- Datum: middle of the clip's underside on the cloth; y along the finger, z away from it.
- The part carries an air bellows along the back of a robotic glove's finger and keeps its folds off the cloth.
- Bellows: neck 11.2 mm across with a soft 0.7 mm wall, axis at z = 13. The folds are 18.5 mm across. Holders follow at 16 mm, and the folds between two of them need 8.75 mm.
- The bellows is closed at one end and beaded at both, so it must go in from the side.
- From below come two split pegs, 3.3 mm across, at x = ±5.5, y = 0. Their heads are 4.1 mm wide, catch at z = 2.35 and end at z = 4.55.
- Load: 15 N away from the cloth, when the bellows turns 40 degrees at 21.7 N thrust.
- Worn at 10 to 35 C; 840,000 a year.

Seven millimetres of length leaves 9 mm between clips for the 8.75 mm of folds. The C opens sideways, so the 15 N lift bears on its closed arch and not on its mouth. The spine is 2.95 mm thick: 15 N x 7 mm over a section modulus of 10 mm³ gives about 10 MPa, low for ABS.

The mouth is 9.8 mm, so the soft neck is squeezed by 1.4 mm as it snaps into the 11.1 mm seat. In the 20 mm wide foot, a window from z = 2.15 to 5.2 gives the peg heads room to spring out above the sole. The peg holes are 3.4 mm with a lead-in.

At this volume the clip is injection moulded. It is drawn along the bellows' axis, so seat, mouth and window need no slide; only the peg holes do.

The part in build123d (millimetres):

```python
"""Clip."""

from build123d import *

DRAFT, PIN_DRAFT = 1, 0.6
AXIS_H = 13  # bellows axis above the cloth
NECK_D = 11.2
CLIP_W, CLIP_L, CLIP_H = 20, 7, 21.5
CLIP_FOOT_H, CLIP_WAIST, CLIP_CROWN, CLIP_MOUTH = 6.5, 17, 8, 9.8
CLIP_SEAT = NECK_D - 0.1
SOLE, FOOT_WINDOW = 2.2, (16.4, 3)  # the pegs' heads spring out above the sole of a foot
PEG_X = 5.5
PEG_HOLE = 3.4


def turned(profile, axis=Axis.Z):
    """A solid of revolution about Z or Y from (radius, place along the axis) corners."""
    with BuildPart(mode=Mode.PRIVATE) as part:
        with BuildSketch(Plane.XZ if axis == Axis.Z else Plane.XY):
            with BuildLine():
                Polyline(*profile, close=True)
            make_face()
        revolve(axis=axis)
    return part.part


def drafted(face, height, z=0, angle=DRAFT):
    """A sketch raised from z (or hung from it, if height is negative), narrowing as it goes."""
    root = Plane.XY.offset(z)
    with BuildPart(mode=Mode.PRIVATE) as part:
        with BuildSketch(root) as sketch:
            add(face)
        extrude(sketch.sketch, amount=abs(height), dir=(0, 0, 1))
        draft([side for side in part.faces() if abs(side.normal_at().Z) < 0.5], root, angle)
    return part.part if height > 0 else part.part.mirror(root)


def drafted_both(face, front, rear, angle=DRAFT):
    """An upright sketch, drawn out along Y to both sides of its parting."""
    return [Plane.XZ * drafted(face, length, 0, angle) for length in (-front, rear)]


def outline(corners):
    """A flat face from corners (x, y) or (x, y, radius)."""
    with BuildSketch(mode=Mode.PRIVATE) as sketch:
        with BuildLine():
            Polyline(*[c[:2] for c in corners], close=True)
        make_face()
        for x, y, radius in (c for c in corners if len(c) > 2):
            fillet(sketch.vertices().sort_by_distance((x, y, 0))[0], radius)
    return sketch.sketch


def mirrored(half):
    """The corners of a right half, followed by those of the left."""
    return [*half, *[(-x, *rest) for x, *rest in half[::-1] if x]]


def clip_face():
    """A faceted C on a broad foot, open toward the thumb side."""
    foot, waist, crown, mouth = CLIP_W / 2, CLIP_WAIST / 2, CLIP_CROWN / 2, CLIP_MOUTH / 2
    with BuildSketch(mode=Mode.PRIVATE) as sketch:
        add(outline([(-foot, 0, 0.5), (foot, 0, 0.5), (foot, CLIP_FOOT_H, 1), (waist - 1, AXIS_H - mouth - 0.5, 1),
                     (crown - 1, AXIS_H - mouth), (0, AXIS_H - mouth),
                     (0, AXIS_H + mouth), (crown - 1, AXIS_H + mouth), (waist, AXIS_H + mouth + 0.3, 0.5), (crown, CLIP_H, 2),
                     (-crown, CLIP_H, 2),
                     (-waist, AXIS_H + crown, 2), (-waist, AXIS_H - 2, 2), (-foot, CLIP_FOOT_H, 2)]))
        with Locations((0, AXIS_H)):
            Circle(CLIP_SEAT / 2, mode=Mode.SUBTRACT)
    return sketch.sketch


def peg_hole():
    """A hole through a sole, from its underside, with a lead-in."""
    return turned([(0, 0), (PEG_HOLE / 2 + 0.4, 0), (PEG_HOLE / 2, 0.4), (PEG_HOLE / 2, SOLE), (0, SOLE)])


def foot_cores(*rows):
    return [Pos(x, y, 0) * peg_hole() for y in rows for x in (-PEG_X, PEG_X)]


WINDOW_FLOOR = SOLE - 0.05


def window_face():
    width, height = FOOT_WINDOW
    return outline(mirrored([(width / 2, WINDOW_FLOOR, 0.4), (width / 2, SOLE + height, 0.8)]))


# It snaps over the bellows' neck from the side and keeps the folds off the cloth
with BuildPart() as part:
    add(drafted_both(clip_face(), CLIP_L / 2, CLIP_L / 2))
    add([*drafted_both(window_face(), CLIP_L / 2, CLIP_L / 2, -PIN_DRAFT), *foot_cores(0)], mode=Mode.SUBTRACT)

result = part.part
```
